Each tray of a plasma chamber slides in by hand and must be earthed without any plug; 240 of these contacts are needed a year. Design the spring contact that touches the tray from below.

The tray's underside is height 0. It comes in from the front until its rear edge meets an upright earthed bar, 40 wide, and it has 0.6 mm of upward play in its rails. The bar's front face has two M4 threads, 24 apart and 14 below the tray. The tray's underside is bare metal for some way in from the rear edge. Expect 4 A at 13.56 MHz. A live plate lies 25 below the tray, and everything must stay at least 3 mm from it. The empty tray weighs 0.8 kg and must not be pushed back out. Vacuum, oxygen plasma, warm.

The tray needs a light, wide touch that survives sliding. I cut the leaf from 0.3 mm phosphor bronze, which springs and conducts, bend it and nickel plate it against the oxygen. It is 40 mm wide, like the bar.

The foot lies flat on the bar from 19 to about 9 mm below the tray, with two 4.5 mm holes for the screws. That keeps it 6 mm above the live plate. From there the arm rises forward to a rounded crest 22 mm in front of the bar. Beyond the crest a tail slopes down at 30 degrees to 3.6 mm below the tray, so the incoming edge rides up instead of catching.

The shape is that of the free leaf, with the crest 1.5 mm above height 0; the seated tray presses it down to 0. With a crest only 0.15 mm above height 0, a tray at the top of its play would be 0.45 mm clear of it. Over its 24 mm each millimetre of spring gives about 2.3 N at 90 MPa. So formed, the leaf presses with about 3.5 N on the seated tray and 2.1 N at the top of its play. That follows the tray's 0.6 mm of play and is too little to push it out.

The model, in build123d:

```python
"""Contact leaf."""

from math import copysign
from build123d import *

Y = Vector(0, 1, 0)
Z = Vector(0, 0, 1)
BOTH = (-1, 1)
CLEAR = {3: 3.4, 4: 4.5, 5: 5.5, 6: 6.6, 8: 9}
BUS_W = 40
CONTACT_T, CONTACT_W, CONTACT_R, CONTACT_SCREW_X, CONTACT_SCREW_Z = 0.3, BUS_W, 2, 12, -14
CONTACT_LINE = [(-CONTACT_T / 2, -19), (-CONTACT_T / 2, -8), (-22, 1.6), (-31, -3.6)]  # free: the tray presses the crest down by 1.5


def at(point, z=Z, x=None):
    """A place with its own z axis, and x axis if that matters."""
    return Plane(origin=point, x_dir=x, z_dir=z).location


def rod(d, length, starts=((0, 0, 0),), along=Z, mode=Mode.ADD):
    with Locations(*[at(p, along) for p in starts]):
        Cylinder(d / 2, length, align=(Align.CENTER, Align.CENTER, Align.MIN), mode=mode)


def drill(d, depth, mouths=((0, 0, 0),), along=Z):
    rod(d, depth, mouths, along, Mode.SUBTRACT)


def outline(points, plane=Plane.XY):
    """A polygon; a third number rounds that corner."""
    with BuildSketch(plane) as sketch:
        Polygon(*[p[:2] for p in points], align=None)
        for u, v, *radius in points:
            if radius:
                fillet(sketch.vertices().sort_by_distance((u, v))[0], radius[0])
    return sketch.sketch


def prism(points, z, plane=Plane.XY, mode=Mode.ADD):
    z0, z1 = z if isinstance(z, tuple) else (-z / 2, z / 2)
    extrude(outline(points, plane.offset(z0)), z1 - z0, dir=plane.z_dir, mode=mode)


def strip(line, t, radius):
    """The outline of a strip about a middle line that is bent at this radius."""
    points = [Vector(p) for p in line]
    ways = [(b - a).normalized() for a, b in zip(points, points[1:])]
    sides = {s: [] for s in BOTH}
    for point, into, out in zip(points, ways[:1] + ways, ways + ways[-1:]):
        mitre, turn = Z.cross(into + out) / (1 + into.dot(out)), into.cross(out).Z
        for s, side in sides.items():
            corner = point + mitre * s * t / 2
            side.append((corner.X, corner.Y, radius - s * copysign(t / 2, turn)) if turn else (corner.X, corner.Y))
    return sides[-1] + sides[1][::-1]


with BuildPart() as leaf:
    prism(strip(CONTACT_LINE, CONTACT_T, CONTACT_R), CONTACT_W, Plane.YZ)
    drill(CLEAR[4], CONTACT_T, [(s * CONTACT_SCREW_X, 0, CONTACT_SCREW_Z) for s in BOTH], -Y)

result = leaf.part
```
